On the left flank of a toy dinosaur, a white decorative plate lies over grey armour, part of which should stay visible; 50,000 a year are needed. From the hip axis (x forward, z up), the armour offers 3 mm six-sided sockets at (−22, 55), (54, 43), (57, 70) and (42, 99.6) in a face 43.5 mm from the mid-plane, and at (−78, −3) and (−66, −31) in a face at 29.5 mm, all 3.5 mm deep. An arm swings past at 48 mm from the mid-plane and a leg at 50 mm, so nothing at the front may reach that far, and a 13 mm shoulder sleeve at (81, 49), a 17 mm hip sleeve at the origin, an 11 mm lever hub at (−25.5, −12.5) and a 4 mm rod that sweeps x = ±10 at z = 31 must stay clear; the plate carries only knocks and the press of a child's hand.

Only 4.5 mm lies between the armour and the arm, so the plate's highest face stands 4 mm off its seat and leaves 0.5 mm. It is moulded in ABS, in its final colour.

The base is 2.6 mm thick. Raised panels on it are hollowed from behind, which leaves 1.8 mm under their sunken fields instead of a thick lump that would sink. A large window shows the armour beneath; its edge has 4° of draft, so it releases easily.

The two seats lie 14 mm apart in depth. A narrow leaning riser joins the front to the rear field, and the whole piece still draws in one direction. Six solid 3 mm pegs, 3.3 mm long, press into the sockets and end 0.2 mm short of their full depth. Rivets, lines and a 13 mm disc at the rear are decoration.

The model, in CadQuery:

```python
"""Left body trim.

Outlines are drawn with x forward from the hip axis and heights above the floor, where the hip axis is 141 up; levels are distances from the mid-plane.
The finished part has its origin on the hip axis in the mid-plane: X is forward, Y is up (the brief's z), and the outer face looks toward -Z.
"""

import math
import cadquery as cq

WALL = 1.8
DRAFT = 1.5
GRIP = 0.09  # of a peg across the flats of its six-sided socket; the steel of each is cut to fit at the tool trial
LAND, SEAT_TAPER = 1.6, 0.012  # the straight length of a seat, and its draft beyond that
SMALL_PEG = 3
S = "smooth"  # marks a point that an outline curves through; a number in its place is a corner's radius
HIP = (0, 141)
ARMOUR_W = (40, 43.5)
TRIM_W = (ARMOUR_W[1], 47.5)
REAR_STEP, RISER_LEAN = 14, 5  # armour and trim step in toward the tail
TRIM = [(-6.5, 238), (-14.5, 234, S), (-25, 226.5, S), (-34.5, 217, S), (-43.5, 203.5, S), (-55.5, 185.5), (-56, 178.3), (-58.5, 178), (-58.5, 170), (-51, 170), (-42, 158.5), (-24, 174.5), (2.5, 190.5), (6, 189), (17.5, 181.8, S),
        (29, 177.5, S), (41.5, 175.5), (47, 166), (63.5, 172.5), (62.5, 180), (72.5, 202), (64, 220), (68.5, 226.5), (75.5, 217), (82.5, 223), (66, 251, 1.5), (49, 252.5, S), (37, 251, S), (30.5, 248), (31, 244), (20.5, 240, S),
        (9, 232.5, S), (-1.5, 222.5), (-3.5, 237)]
TRIM_WINDOW = [(3.5, 217), (12, 226, S), (23.5, 234, S), (34, 237.5), (36.5, 234.5), (47.5, 238.2, S), (58.5, 240.3, 3), (65, 231), (55.5, 221), (47.5, 221.5), (40.5, 211), (41.5, 208), (46.5, 204.5), (45.5, 198.5), (41.5, 186.5),
               (36.5, 186), (36, 183), (25, 186, S), (10, 192.8), (15, 196), (9, 204, S)]
TRIM_PANELS = [[(-7, 236.5), (-24.3, 225.8, S), (-42.6, 203, S), (-54.6, 183.5), (-41.8, 160), (-24.5, 175.4), (2, 191.3), (13.5, 196.3), (7.5, 204.5, S), (2, 217), (-2.8, 222)],
               [(48, 220.3), (41.8, 210.5), (47.7, 205), (46.6, 198), (42, 184), (42.6, 176), (47.4, 167.3), (62.4, 173.2), (61.5, 180), (71.4, 202), (63, 219.3)],
               [(31.6, 247.4), (37, 235.7), (47.3, 239.2, S), (59, 241.5, 3), (75.7, 218.4), (81.2, 223.2), (65.4, 250, 1.5), (49, 251.5, S)]]
TRIM_LINES = [[(-10, 220), (-26.5, 193), (-35, 185)], [(-36, 208), (-27.5, 194.5)]]
TRIM_RIVETS = [(-3, 213), (2, 205), (7, 197), (-9.5, 230), (-7.5, 222), (50, 215.5), (60.5, 215), (46, 180), (48.5, 173), (76.5, 224)]
TRIM_PEGS = [(-22, 196), (54, 184), (57, 211), (42, 240.6)]
REAR_TRIM = [(-59, 178), (-91.5, 141.5, 2), (-90, 134.5), (-69, 96), (-32, 99.3), (-33, 107), (-42, 109.5, 4), (-51.5, 116, S), (-61, 127, S), (-67.5, 152, 3), (-63, 168.5), (-59, 170)]
REAR_PANEL = [(-86, 139), (-67, 102.5), (-48, 104.5), (-57, 113, S), (-66, 127, S), (-71, 153)]
REAR_DISC, REAR_DISC_D = (-79.5, 120), 13
REAR_PEGS = [(-78, 138), (-66, 110)]
TRIM_RISER = (-57, 169.5, 178.5)


def around(items):
    return zip(items[-1:] + items[:-1], items, items[1:] + items[:1])


def bend(a, b, c):
    """The angle by which the outline turns left at corner b."""
    turn = (c - b) / (b - a)
    return math.atan2(turn.imag, turn.real)


def mitre(a, b, c):
    """The way that corner b moves when both its edges move 1 to the left."""
    n, m = 1j * (b - a) / abs(b - a), 1j * (c - b) / abs(c - b)
    return (n + m) / (1 + (n / m).real)


def band(line, width):
    """The outline of a strip along a line, with round ends."""
    p = [complex(*q) for q in line]
    first, last = (p[1] - p[0]) / abs(p[1] - p[0]), (p[-1] - p[-2]) / abs(p[-1] - p[-2])
    ways = [1j * first, *(mitre(*three) for three in zip(p, p[1:], p[2:])), 1j * last]
    p[0], p[-1] = p[0] - first * width * 0.45, p[-1] + last * width * 0.45
    radii = [width * 0.45, *[width] * (len(p) - 2), width * 0.45]
    left, right = ([((q + way * n * width / 2).real, (q + way * n * width / 2).imag, r) for q, n, r in zip(p, ways, radii)] for way in (1, -1))
    return right + left[::-1]


def corners(outline):
    """The outline's corners, anticlockwise, each with the radius that its edges have room for; inside corners count negative."""
    if sum(a[0] * b[1] - a[1] * b[0] for a, b, _ in around(outline)) < 0:
        outline = outline[::-1]
    points, wanted = [complex(*p[:2]) for p in outline], [p[2] if len(p) > 2 else 0.8 for p in outline]
    reach = lambda a, b, c: min(abs(b - a), abs(c - b)) / 2
    points = [b - (r == S) * mitre(a, b, c) * reach(a, b, c) * math.tan(bend(a, b, c) / 4) for (a, b, c), r in zip(around(points), wanted)]
    return [(three[1], math.copysign(min(500 if r == S else r, reach(*three) / math.tan(abs(bend(*three)) / 2)), bend(*three))) for three, r in zip(around(points), wanted) if abs(bend(*three)) > 0.002]


def shrunk(outline, by):
    """The outline of what lies a wall's thickness further in; edges that vanish on the way are dropped."""
    rows = corners(outline)
    while True:
        moved = [b[0] + by * mitre(a[0], b[0], c[0]) for a, b, c in around(rows)]
        left = [((moved[k] - moved[k - 1]) / (rows[k][0] - rows[k - 1][0])).real * abs(rows[k][0] - rows[k - 1][0]) for k in range(len(rows))]
        k = left.index(min(left))
        if left[k] > 1:
            return [(p.real, p.imag, max(math.copysign(1, r) * (r - by), 0.6)) for p, (_, r) in zip(moved, rows)]
        rows[k] = ((rows[k][0] + rows[k - 1][0]) / 2, max(rows[k][1], rows[k - 1][1], key=abs))
        del rows[k - 1]


def contour(outline, level, inset=0):
    """The outline as lines and arcs at a level."""
    rows, arcs, edges = corners(outline), [], []
    spot = lambda p: cq.Vector(p.real, p.imag, level)
    for (a, _), (b, r), (c, _) in around(rows):
        u, v, sign = (b - a) / abs(b - a), (c - b) / abs(c - b), math.copysign(1, r)
        radius, half, b = max(sign * (r - inset), 0.1), abs(bend(a, b, c)) / 2, b + inset * mitre(a, b, c)
        arcs.append((b - u * radius * math.tan(half), b + (v - u) / abs(v - u) * radius * (1 / math.cos(half) - 1), b + v * radius * math.tan(half)))
    for _, arc, following in around(arcs):
        edges.append(cq.Edge.makeThreePointArc(*map(spot, arc)))
        if abs(following[0] - arc[2]) > 1e-6:
            edges.append(cq.Edge.makeLine(spot(arc[2]), spot(following[0])))
    return cq.Wire.assembleEdges(edges)


def tapers(foot, top, edge, draft):
    """Levels and insets of a drafted feature that is widest at its foot, and has its top edge broken."""
    slope = math.tan(math.radians(draft))
    shoulder = top - math.copysign(edge, top - foot)
    inset = abs(shoulder - foot) * slope
    return [(foot, 0), (shoulder, inset)] + [(top, inset + 0.8 * edge)] * bool(edge)


def pad(outline, foot, top, edge=0, draft=DRAFT):
    """An outline extruded with draft."""
    return cq.Solid.makeLoft([contour(outline, z, d) for z, d in tapers(foot, top, edge, draft)], True)


def turned(at, profile):
    """A profile of radii and levels, revolved about a place."""
    return cq.Workplane("XZ", origin=(*at, 0)).polyline(profile).close().revolve(360, (0, 0), (0, 1)).val()


def boss(at, d, foot, top, edge=0, draft=DRAFT):
    return turned(at, [(0, foot), *((d / 2 - inset, z) for z, inset in tapers(foot, top, edge, draft)), (0, top)])


def peg(at, root, mouth, tip, d=SMALL_PEG):
    """It reaches down from its root, and is pressed into its socket from the mouth on: straight over the land, drafted beyond."""
    r = (d + GRIP) / 2
    end = r - (mouth - tip - LAND) * SEAT_TAPER
    return turned(at, [(0, root), (r + (root - mouth) * SEAT_TAPER, root), (r, mouth), (r, mouth - LAND), (end + 0.4 * SEAT_TAPER, tip + 0.4), (end - 0.3, tip), (0, tip)])


def rivets(places, level, d=1.7):
    return [boss(p, d, level - 0.3, level + 0.5, edge=0.3) for p in places]


def riser(place, low, high):
    """The leaning wall by which a plate steps in toward the tail."""
    x, bottom, top = place
    lean = math.tan(math.radians(RISER_LEAN))
    rows = ((low, x - lean * REAR_STEP - WALL - 0.2, x - lean * REAR_STEP, -0.4), (low + REAR_STEP, x - WALL - 0.2, x, -0.06), (high, x - WALL, x - 0.1, 0))
    sections = [[(a, bottom + d, z), (b, bottom + d, z), (b, top - d, z), (a, top - d, z)] for z, a, b, d in rows]
    return cq.Solid.makeLoft([cq.Wire.makePolygon([cq.Vector(*p) for p in s], close=True) for s in sections], True)


def group(shapes):
    return cq.Workplane("XY").newObject(shapes)


def make_right_body_trim():
    back, top = TRIM_W
    face = back + 2.6
    rear_back, rear_face = back - REAR_STEP, face - REAR_STEP

    plates = group([pad(TRIM, back, face, edge=0.5)]).union(group([pad(REAR_TRIM, rear_back, rear_face, edge=0.5), riser(TRIM_RISER, rear_back, face - 0.5)]))
    window = pad(TRIM_WINDOW, back - 0.1, face + 0.1, draft=-4)
    panels = [pad(p, face - 0.2, top, edge=0.6) for p in TRIM_PANELS]
    disc = boss(REAR_DISC, REAR_DISC_D, rear_back, top - REAR_STEP, edge=0.6)
    recesses = [pad(shrunk(p, 3), top + 0.1, top - 0.5) for p in TRIM_PANELS]
    hollows = [pad(shrunk(p, 1.6), back - 0.1, top - 0.5 - WALL) for p in TRIM_PANELS]
    rear_recess = pad(REAR_PANEL, rear_face + 0.1, rear_face - 0.5).cut(boss(REAR_DISC, REAR_DISC_D + 3, 20, 50, draft=0))
    disc_hollow = boss(REAR_DISC, REAR_DISC_D - 4, rear_back - 0.1, rear_back + 1.8)
    lines = [pad(band(line, 1), top, top - 0.8) for line in TRIM_LINES]
    pegs = [peg(p, top - 1.5, back, ARMOUR_W[0] + 0.2) for p in TRIM_PEGS]
    rear_pegs = [peg(p, rear_back + 0.5, rear_back, ARMOUR_W[0] - REAR_STEP + 0.2) for p in REAR_PEGS]

    return (
        plates
        .cut(group([window]))
        .union(group(panels + [disc]))
        .cut(group(recesses + hollows))
        .cut(group([rear_recess, disc_hollow] + lines))
        .union(group(pegs + rear_pegs + rivets(TRIM_RIVETS, top - 0.55)))
        .translate((-HIP[0], -HIP[1], 0))
    )


part = make_right_body_trim()

result = part.mirror("XY")
```
